- Joins a male Luer lock to soft tube and carries water, buffer or 70% ethanol at up to 3 bar, 5 to 50 °C.
- Datum: the Luer face. Socket mouth 4.270 to 4.315 mm, 6% taper, at least 7.5 mm deep; male tips 3.925 to 3.990 mm.
- Lock at the face: two starts, right hand, 5 mm lead, 7.73 to 7.83 mm across, base 1.2 mm at most. Hub 6.73 mm at most for 5.5 mm behind the face.
- Far end: tube of 4.76 mm bore, held without a clamp. A male Luer must not enter here.
- Passage at least 3.2 mm.
- Loads: 35 N pull on the lock; 20 N sideways at the tube end; 0.12 N·m from gloved fingers.
- Room: 28 mm long, 12 mm across.
- 500,000 a year, in black, at about 6 cents, with no hand assembly.

With no assembly allowed and 6 cents to spend, everything goes into one injection moulding of black PA6, which stands ethanol and costs little.

The tube end has a single 10° cone with a 7.1 mm crest. It stretches the tube by 49% to hold it without a clamp, and an unsplit insert can mould it without a seam. Behind it the 5.8 mm shank lets the tube relax against a sharp shoulder.

The 3.6 mm bore passes the flow but refuses a 3.925 mm male tip. It leaves a thin 0.35 mm lip at the nose, which needs good venting.

The socket mouth is 4.28 mm dry, low in its band, because nylon swells in room air. Two lugs, 7.78 mm across, run out at the faces of a 6.6 mm rim. The 5.8 mm barrel behind them keeps the grip 6.5 mm from the face, clear of the collar.

Six ribs, 10.8 mm over their crests, turn the locking torque into 22 N at the fingers.

CAD program (build123d, mm):

```python
"""Body. The axis is z, from the barb's tip at z = 0 to the Luer face, the brief's datum, at z = 24."""

from math import degrees, radians, tan
from build123d import *

LENGTH = 24.0
BODY_D = 5.8  # shank and socket barrel
FACE_DRAFT = 1  # on the shoulder, the grip's sides and the rim's back
CREST_D = 7.1
BARB_L = 6.4
BARB_ANGLE = 10
NOSE_D = 4.3  # the end face, well inside the tube's bore
NOSE_ANGLE = 30  # the tip's rounded edge as a blended lead-in
NOSE_BLEND = 1.0
BORE_D = 3.6
FLARE_L = 3.1
FLARE_ANGLE = 10
FLARE_BLEND = 5.0
ROOT_R = 0.4  # where the flare meets the grip
SHOULDER_R = 0.25  # at the foot of the barb's shoulder
GRIP_D = 9.6
GRIP_W = 2.5
GRIP_EDGE_R = 0.25
RIBS = 6  # evenly spaced
RIB_D = 10.8
RIB_TOP_W = 1.0
RIB_H = 1.0  # from the crest down into the flange
RIB_FLANK = 50
RIB_R = 0.4
RIB_SLANT = 20  # left hand
HUB_L = 6.5
HUB_R = 0.4  # where the barrel meets the grip
RIM_D = 6.6
RIM_W = 1.1
RIM_R = 0.25  # where the barrel meets the rim
LUG_D = 7.78
LUG_FLANK = 25
LUG_LEAD = 5.0
LUGS = 2
MOUTH_D = 4.28  # dry; stays within 4.270 to 4.315 as the nylon swells in room air
TAPER = 0.06  # on the diameter
SOCKET_L = 7.6
ENTRY_R = 0.2
BORE_DRAFT = 0.5
HUB_Z = LENGTH - HUB_L
GRIP_Z = HUB_Z - GRIP_W
RIM_Z = LENGTH - RIM_W
THROAT_Z = LENGTH - SOCKET_L
THROAT_D = MOUTH_D - TAPER * SOCKET_L
LAND_L = THROAT_Z - (THROAT_D - BORE_D) / 2 / tan(radians(BORE_DRAFT))  # the bore's straight end
CONE_D = CREST_D - 2 * BARB_L * tan(radians(BARB_ANGLE))  # the barb's cone, carried on to the end face
NOSE_L = (CONE_D - NOSE_D) / 2 / (tan(radians(NOSE_ANGLE)) - tan(radians(BARB_ANGLE)))
KNEE_D = NOSE_D + 2 * NOSE_L * tan(radians(NOSE_ANGLE))
FLARE_D = BODY_D + 2 * FLARE_L * tan(radians(FLARE_ANGLE))


def lean(inner_d, outer_d):
    """How far a drafted face falls back between two diameters."""
    return (outer_d - inner_d) / 2 * tan(radians(FACE_DRAFT))


def grip_edge(d):
    """Corners (r, z) of the grip's two sides at a diameter; it is GRIP_W wide at the flare."""
    return [(d / 2, GRIP_Z + lean(FLARE_D, d)), (d / 2, HUB_Z - lean(FLARE_D, d))]


def make_grip():
    """A round flange with slanted ribs."""
    twist = degrees(GRIP_W * tan(radians(RIB_SLANT)) / (RIB_D / 2))
    rib_base = RIB_TOP_W + 2 * RIB_H / tan(radians(RIB_FLANK))
    with BuildPart() as grip:
        with BuildSketch(Plane.XZ):
            Polygon(*grip_edge(RIB_D + 1), *grip_edge(FLARE_D)[::-1], align=None)
        revolve(axis=Axis.Z)
        with BuildSketch(Plane.XY.rotated((0, 0, twist / 2)).offset(GRIP_Z), mode=Mode.PRIVATE) as outline:
            Circle(GRIP_D / 2)
            with PolarLocations(RIB_D / 2, RIBS):
                Trapezoid(rib_base, RIB_H, RIB_FLANK, rotation=-90, align=(Align.CENTER, Align.MAX))
            fillet(outline.vertices(), RIB_R)
        ribbed = Solid.extrude_linear_with_rotation(outline.sketch.face(), (0, 0, GRIP_Z), (0, 0, GRIP_W), -twist)
        add(ribbed, mode=Mode.INTERSECT)
        fillet([edge for side in grip.faces().filter_by(GeomType.CONE) for edge in side.outer_wire().edges()], GRIP_EDGE_R)
    return grip.part


def thread_section(inner_d, outer_d):
    """Corners (r, z) of the lock thread between two diameters; it is RIM_W wide on the rim."""
    side = [(d / 2, RIM_W / 2 - (d - RIM_D) / 2 * tan(radians(LUG_FLANK))) for d in (inner_d, outer_d)]
    return [(r, -z) for r, z in side] + side[::-1]


def make_lug():
    """One start of the lock thread, which runs out at the rim's two faces; centred on z = 0."""
    path = Helix(LUG_LEAD, LUG_LEAD / 2, RIM_D / 2)
    with BuildPart() as thread:
        with BuildSketch(Plane.XZ):
            Polygon(*thread_section(RIM_D - 0.2, LUG_D + 0.2), align=None)
        sweep(path=path, is_frenet=True)
    with BuildPart() as lug:
        with BuildSketch(Plane.XZ):
            Polygon(*thread_section(RIM_D, LUG_D), align=None)
        revolve(axis=Axis.Z)
        add(Pos(0, 0, -LUG_LEAD / 4) * Rot(0, 0, -90) * thread.part, mode=Mode.INTERSECT)
    return lug.part


def make_passage():
    """The bore and the Luer cone, which meet at the throat; nowhere does it narrow toward the mouth."""
    with BuildPart() as passage:
        with BuildSketch(Plane.XZ):
            Polygon(
                (0, 0), (BORE_D / 2, 0), (BORE_D / 2, LAND_L),
                (THROAT_D / 2, THROAT_Z), (MOUTH_D / 2, LENGTH), (0, LENGTH),
                align=None,
            )
        revolve(axis=Axis.Z)
    return passage.part


grip, lug, passage = make_grip(), make_lug(), make_passage()
knee, shoulder = (KNEE_D / 2, NOSE_L), (BODY_D / 2, BARB_L + lean(BODY_D, CREST_D))
flare, root = (BODY_D / 2, GRIP_Z - FLARE_L), (FLARE_D / 2, GRIP_Z)
hub, neck = grip_edge(BODY_D)[1], (BODY_D / 2, RIM_Z - lean(BODY_D, RIM_D))
blends = {knee: NOSE_BLEND, shoulder: SHOULDER_R, flare: FLARE_BLEND, root: ROOT_R, hub: HUB_R, neck: RIM_R}
with BuildPart() as body:
    with BuildSketch(Plane.XZ) as side:
        Polygon(
            (0, 0), (NOSE_D / 2, 0), knee, (CREST_D / 2, BARB_L), shoulder,  # barb
            flare, root, *grip_edge(GRIP_D - 4 * GRIP_EDGE_R), hub,  # shank and the grip's web
            neck, (RIM_D / 2, RIM_Z), (RIM_D / 2, LENGTH), (0, LENGTH),  # barrel and rim
            align=None,
        )
        for corner, radius in blends.items():
            fillet(side.vertices().sort_by_distance(corner)[0], radius)
    revolve(axis=Axis.Z)
    add(grip)
    add(passage, mode=Mode.SUBTRACT)
    fillet(body.faces().sort_by(Axis.Z)[-1].inner_wires().edges(), ENTRY_R)
    with Locations((0, 0, RIM_Z + RIM_W / 2)), PolarLocations(0, LUGS):
        add(lug)

result = body.part
```
